In a battery holder for six AA cells, each cell's plus end needs a contact in the plastic end wall. This piece is that contact, and it also fastens a connecting strip to the wall.

Going outward from the cell, the stack has a 0.3 mm metal strip and a 1.55 mm polypropylene wall. At one bay the strip is a solder tag and lies outside the wall instead. All have 2.7 mm holes, and the strip's eye is 5 mm across. The cell's plus button is up to 5.5 mm wide, and a spring at the far end presses it on. The current is 0.7 A in driving and 2.5 A for seconds. The wall must not crack when the piece is fitted. It takes 120,000 a year.

The piece must conduct, clamp a thin strip and be set against soft plastic. A rivet in brass does all three, and at this number it is headed from wire.

The head is 5 mm across, like the strip's eye, and 0.9 mm high, so it stands clear of the strip and meets the cell's button. It presses the strip with a ring over 1 mm wide, and in most bays the current goes straight from head to strip.

A solid tail would need a heavy blow that could split the wall. I make the 2.6 mm shank semi-tubular, with a 1.5 mm bore, so its end rolls outward at low force. The rolled rim is 4.4 mm across and 0.5 mm high. The model shows the rivet as set, when the bore is 1.6 mm deep, 1.1 mm of it inside the grip. The rim's 6.1 mm³ takes 6.1 / 3.5 = 1.7 mm of tube, so the rivet is headed with a bore 1.1 + 1.7 = 2.8 mm deep and a shank 3.6 mm long under the head.

The grip is 1.85 mm, wall and strip together, and it is the same whichever side the strip lies on. At the solder tag the current runs through the tube: 2.5 / 3.5 mm² = 0.7 A/mm², which is low.

The model, in FreeCAD:

```python
"""Contact rivet."""

import FreeCAD as App
import Part
from FreeCAD import Vector

END_WALL = 1.6
RIVET_D, RIVET_HEAD, RIVET_SET, RIVET_BORE = 2.6, (5.0, 0.9), (4.4, 0.5), (1.5, 1.6)
LINK_T = 0.3


def turned(points):
    """The half section through (radius, height) points, ready to revolve about Z."""
    corners = [Vector(r, 0, z) for r, z in points]
    return Part.Face(Part.makePolygon(corners + corners[:1]))


def rivet_head(size, z, way):
    """Section points of a rivet's head that stands on z, from its rim to the axis."""
    d, h = size
    return [(d / 2, z), (d / 2, z + way * h / 2), (d / 2 - h, z + way * h), (0, z + way * h)]


END_GRIP = END_WALL - 0.05
CONTACT_GRIP = END_GRIP + LINK_T
grip = CONTACT_GRIP

(d, h), (bore, depth) = RIVET_SET, RIVET_BORE
rivet = turned([(0, depth - h), (bore / 2, depth - h), (bore / 2, -h / 2), (bore / 2 + h / 2, -h), (d / 2 - h / 2, -h), (d / 2, -h / 2), (d / 2, 0), (RIVET_D / 2, 0), (RIVET_D / 2, grip)]
               + rivet_head(RIVET_HEAD, grip, 1)).revolve(Vector(0, 0, 0), Vector(0, 0, 1), 360)

result = rivet
Part.show(result)
```
